- Stiff outer part of an airspeed probe on a drone's nose. It holds a thin pressure tube whose open end faces the wind.
- Datum: stations in mm aft of the nose tip, along the probe's own axis.
- Nose: a hole 5.4 across, with a shoulder at station 18. The body is glued in with epoxy, 0.2 thick all round. The surrounding skin starts near station 6.5.
- Pressure tube: brass, 2.0 outside, soldered in, running from the probe's front end back to station 40.
- The front end must be at least 20 ahead of the nose tip, in undisturbed air.
- A camera lens 12 across looks forward, its centre 11.5 from the probe's axis. Leave its view as free as possible.
- Knocks: 10 N sideways at the front end. Dew and sun.
- One in each craft, three craft a year.

The tube alone would bend at the first knock, so the body carries the load. At 5 across, a 10 N knock acts 28.5 from the nose: 285 / 11.5 = 25 MPa, low for brass. It still leaves 3 mm to the edge of the lens.

Free-cutting brass turns cleanly and takes solder. Nickel plating protects it from dew.

The length is 40: 18 from the shoulder to the station of the nose tip, and 22 ahead of it. The front edge is rounded to 1.2 so that the flow stays smooth when the wind comes from a slight angle.

A 2.1 mm hole 40 deep would be 19 diameters long and hard to drill straight. So only the front 16 fits the tube, with 0.05 a side for solder. The rear 24 is opened to 2.5 from the other end. The back edge is broken by 0.2 to enter the hole.

The part in OpenSCAD (millimetres):

```openscad
// Probe body. Z runs aft from its front end, which lies at station -22.

$fn = 96;

EDGE_BREAK = 0.2;
PROBE_D = 5;
PROBE_NOSE = 1.2;
PROBE_L = 40;
PROBE_BORE = 2.5;
PROBE_BORE_L = 24;
TUBE_HOLE = 2.1;
eps = 0.01;

module probe_blank() {
    r = PROBE_D / 2;
    steps = $fn / 4;
    rotate_extrude()
        polygon(concat(
            [[0, 0]],
            [for (i = [0 : steps])
                let (a = -90 + 90 * i / steps)
                [r - PROBE_NOSE + PROBE_NOSE * cos(a), PROBE_NOSE + PROBE_NOSE * sin(a)]],
            [[r, PROBE_L - EDGE_BREAK], [r - EDGE_BREAK, PROBE_L], [0, PROBE_L]]
        ));
}

difference() {
    probe_blank();
    translate([0, 0, -eps])
        cylinder(d = TUBE_HOLE, h = PROBE_L + 2 * eps);
    // relief behind the tube's seat
    translate([0, 0, PROBE_L - PROBE_BORE_L])
        cylinder(d = PROBE_BORE, h = PROBE_BORE_L + eps);
}
```
